Insulation is needed round the 10 kV, 20 kHz secondary of a transformer, between its ferrite core and its primary. Datum: coil axis and mid-length.

- Wound former: bore 56 mm, 72 mm across, 55 mm long; the wire reaches 71 mm diameter.
- Two terminal posts stand radially, side by side, 19.5 mm either side of mid-length. They start at the wire. Their M5 studs must be free from radius 58 mm outward, where nuts 9.2 mm across corners sit.
- One post is live, the other earthed.
- A rubber cap with an 18 mm bore is pushed 8 mm down round the live post's base and must grip.
- The primary, 48.7 mm across, passes through the middle.
- The core's window is 94 mm in diameter and 71 mm long, open where the posts stand.
- A sense winding, 2.5 mm wide, lies round one outer leg of the core, 28 mm from mid-length on the earthed post's side. It reaches 1.2 mm into the window.
- Cabinet air may be dusty, -10 to 50 °C outside.
- Make 500 a year.

At 10 kV a discharge could creep along the former to the core, so the winding is closed in on all sides. Epoxy is poured round it under vacuum, because trapped air would break down before the resin.

The ring is 90 mm across and 70 mm long, with a 49 mm bore. It clears the core by 2 mm all round and 0.5 mm at each end, the sense winding by 2 − 1.2 = 0.8 mm, and the primary by 0.15 mm. This leaves 9.5 mm of resin outside the wire, 7.5 mm beyond each end of the former and 3.5 mm inside it. The thinnest place sees at most 10/3.5 = 2.9 kV/mm.

Each post stands in a turret that rises 13 mm above the ring. From nut to nut the way over the surface is then about 55 mm; without turrets it would be 39 − 9.2 = 30 mm.

The turrets widen from 18 mm at the top towards the root, so the cap grips tighter as it goes down. The ring's outer edges are rounded to 3 mm.

The part in FreeCAD (millimetres):

```python
"""Coil casting. Shuts the secondary in on all sides, so that nothing can track along its bobbin to the core."""

import math

import FreeCAD as App
import Part
from FreeCAD import Vector

FRONT = Vector(0, 1, 0)
REAR = Vector(0, -1, 0)
COIL_L, COIL_D, COIL_BORE, CHEEK = 70, 90, 49, 3
SECONDARY_BORE, SECONDARY_IN, SECONDARY_OUT, SECONDARY_CHEEK_D = 56, 60, 71, 72
SECTIONS, SECTION_W, CROSSOVER_W, CROSSOVER_FLOOR = 4, 10, 4, SECONDARY_IN / 2 + 0.1
TURRET_D, TURRET_TOP_D, TURRET_R = 20, 18, 58
POST_L, POST_TAIL_D, POST_TAIL_L, POST_FLATS, POST_COLLAR_L = 42, 2.5, 9, 8, 7
SECTION_PITCH = SECTION_W + CHEEK
SECTION_Z = [(k - (SECTIONS - 1) / 2) * SECTION_PITCH for k in range(SECTIONS)]
POSTS_Z = (SECTION_Z[0], SECTION_Z[-1])


def rod(d, z0, z1):
    """A round boss or hole along z."""
    return Part.makeCylinder(d / 2, z1 - z0, Vector(0, 0, z0))


def flats(across, z):
    """A hexagon with a corner on +x."""
    r = across / 2 / math.cos(math.pi / 6)
    corners = [Vector(r * math.cos(k * math.pi / 3), r * math.sin(k * math.pi / 3), z) for k in range(6)]
    return Part.Face(Part.makePolygon(corners + corners[:1]))


def make_secondary_bobbin():
    """The wire crosses from disc to disc in the slits of the three inner cheeks, which the resin fills."""
    length = SECTIONS * SECTION_PITCH
    core = rod(SECONDARY_IN, -length / 2, length / 2)
    cheeks = []
    for k in range(SECTIONS + 1):
        z = (k - SECTIONS / 2) * SECTION_PITCH
        cheeks.append(rod(SECONDARY_CHEEK_D, z - CHEEK / 2, z + CHEEK / 2))
    bobbin = core.multiFuse(cheeks).removeSplitter()
    bobbin = bobbin.cut(rod(SECONDARY_BORE, -length, length))
    slit_l = (SECTIONS - 1) * SECTION_PITCH
    slit = Part.makeBox(SECONDARY_CHEEK_D / 2, CROSSOVER_W, slit_l, Vector(CROSSOVER_FLOOR, -CROSSOVER_W / 2, -slit_l / 2))
    return bobbin.cut(slit)


def make_secondary_winding():
    """One of four discs in series, wound as two double discs, so that no lead runs down the side of a disc.

    The two discs of a pair start from one crossover on the floor of their slit and are wound outward in opposite senses. The pairs are
    joined top to top in the middle slit, and the outer turns of the end discs go to the posts.
    """
    winding = rod(SECONDARY_OUT, -SECTION_W / 2, SECTION_W / 2)
    return winding.cut(rod(SECONDARY_IN, -SECTION_W, SECTION_W))


def make_coil_post():
    """Turned from hexagon bar: the collar that is left of it anchors the post in the resin."""
    tail = rod(POST_TAIL_D, 0, POST_TAIL_L)
    collar = flats(POST_FLATS, POST_TAIL_L).extrude(Vector(0, 0, POST_COLLAR_L))
    post = tail.multiFuse([collar, rod(5, POST_TAIL_L, POST_L)]).removeSplitter()
    return post.makeChamfer(0.5, [e for e in post.Edges if abs(e.CenterOfMass.z - POST_L) < 0.01])


casting = rod(COIL_D, -COIL_L / 2, COIL_L / 2)
casting = casting.makeFillet(3, [e for e in casting.Edges if isinstance(e.Curve, Part.Circle)])
turrets = [
    Part.makeCone(TURRET_TOP_D / 2, TURRET_D / 2, TURRET_R - SECONDARY_CHEEK_D / 2, Vector(0, TURRET_R, z), REAR)
    for z in POSTS_Z
]
casting = casting.multiFuse(turrets).removeSplitter()
casting = casting.cut(rod(COIL_BORE, -COIL_L, COIL_L))
casting = casting.cut(make_secondary_bobbin())
for z in SECTION_Z:
    casting = casting.cut(make_secondary_winding().translated(Vector(0, 0, z)))

# The posts point to the front, with two corners of the collar along z
post_turn = App.Rotation(Vector(0, 0, 1), Vector(1, 0, 0), FRONT, "ZXY")
for z in POSTS_Z:
    start = Vector(0, SECONDARY_OUT / 2, z)
    post = make_coil_post().transformed(App.Placement(start, post_turn).toMatrix())
    joint = Part.makeCylinder(POST_TAIL_D / 2, 1, start, REAR)  # the solder joint
    casting = casting.cut(post.fuse(joint).removeSplitter())

result = casting.removeSplitter()
Part.show(result)
```
